Dust and splashed oil must stay out of an encoder under an aluminium cover on a motor's iron bracket, at about 80 °C; this part seals the joint, where 0.8 mm is left between the faces. Seen along the motor's axis, the cover's rim is a 120 mm circle with four flats 76 wide and 126 across, and a pad 43 wide that rises to y = 70. Inside it lies the encoder's base, 112 mm across, with a tab 36 wide up to y = 63, and M4 screws pass at (32, 56) and its quarter turns. The order is for 3,000 a year.

A flat joint with an odd outline suits a gasket cut from sheet with a steel-rule die. NBR stands oil and this temperature. The sheet is 1 mm thick, so closing the joint to 0.8 mm squeezes it by a fifth.

The outside follows the cover's rim, and its pad to within 0.5 mm at either side, so nothing sticks out until the joint is closed. Rubber keeps its volume, so the squeeze then widens a 3.6 mm strip to about 4.5: some 0.45 mm shows round the rim, which does no harm, and about as much fills the gap to the base. The opening is 112.8 mm across, with a window 36.8 wide up to y = 63.4. It drops over the encoder's base with 0.4 mm all round, and the base then holds it in place while the cover goes on.

That leaves 3.2 mm of rubber at the narrowest, by the window's corners, 3.6 mm on the round parts of the rim, and 6.6 mm above the tab. The four 4.5 mm screw holes lie in the corners of the flats, outside the sealed room.

The model, in CadQuery:

```python
"""Cover gasket."""

import math
import cadquery as cq

CLEAR = {2: 2.4, 3: 3.4, 4: 4.5, 5: 5.5, 8: 9}
GASKET_T = 1
COVER_R = 60
COVER_HALF = 63
COVER_LUG = 38
COVER_SCREW = (32, 56)
COVER_PAD_HALF = 21
COVER_PAD_TOP = 70
HOUSING_D = 112
HOUSING_TAB = (36, 63)  # width and reach; base and tab guide the cover on and off
CORNERS = (0, 90, 180, 270)


def turned(point, degrees):
    c, s = math.cos(math.radians(degrees)), math.sin(math.radians(degrees))
    return (point[0] * c - point[1] * s, point[0] * s + point[1] * c)


COVER_SCREWS = [turned(COVER_SCREW, a) for a in CORNERS]


def lugged(radius, half, lug, outer=2, inner=4):
    """A circle with four flats standing out of it: the outline of bracket and cover."""

    def reach(edge):
        return math.hypot(edge.Center().x, edge.Center().y)

    return (
        cq.Workplane("XY")
        .circle(radius)
        .extrude(GASKET_T)
        .union(cq.Workplane("XY").rect(2 * half, 2 * lug).extrude(GASKET_T))
        .union(cq.Workplane("XY").rect(2 * lug, 2 * half).extrude(GASKET_T))
        .edges("|Z")
        .filter(lambda e: reach(e) > radius + 1)
        .fillet(outer)
        .edges("|Z")
        .filter(lambda e: abs(reach(e) - radius) < 0.01)
        .fillet(inner)
    )


def cover_outline():
    return lugged(COVER_R, COVER_HALF, COVER_LUG, 3.5, 3)


pad = (
    cq.Workplane("XY", origin=(0, COVER_PAD_TOP - 10, 0))
    .box(2 * COVER_PAD_HALF, 10, GASKET_T, centered=(True, False, False))
    .edges("|Z")
    .fillet(2)
)
bore = cq.Workplane("XY").circle(HOUSING_D / 2 + 0.4).extrude(GASKET_T)
tab = (
    cq.Workplane("XY")
    .box(HOUSING_TAB[0] + 0.8, HOUSING_TAB[1] + 0.4, GASKET_T, centered=(True, False, False))
    .edges("|Z")
    .fillet(3)
)
screws = cq.Workplane("XY").pushPoints(COVER_SCREWS).circle(CLEAR[4] / 2).extrude(GASKET_T)

gasket = cover_outline().union(pad).cut(bore).cut(tab).cut(screws)

result = gasket
```
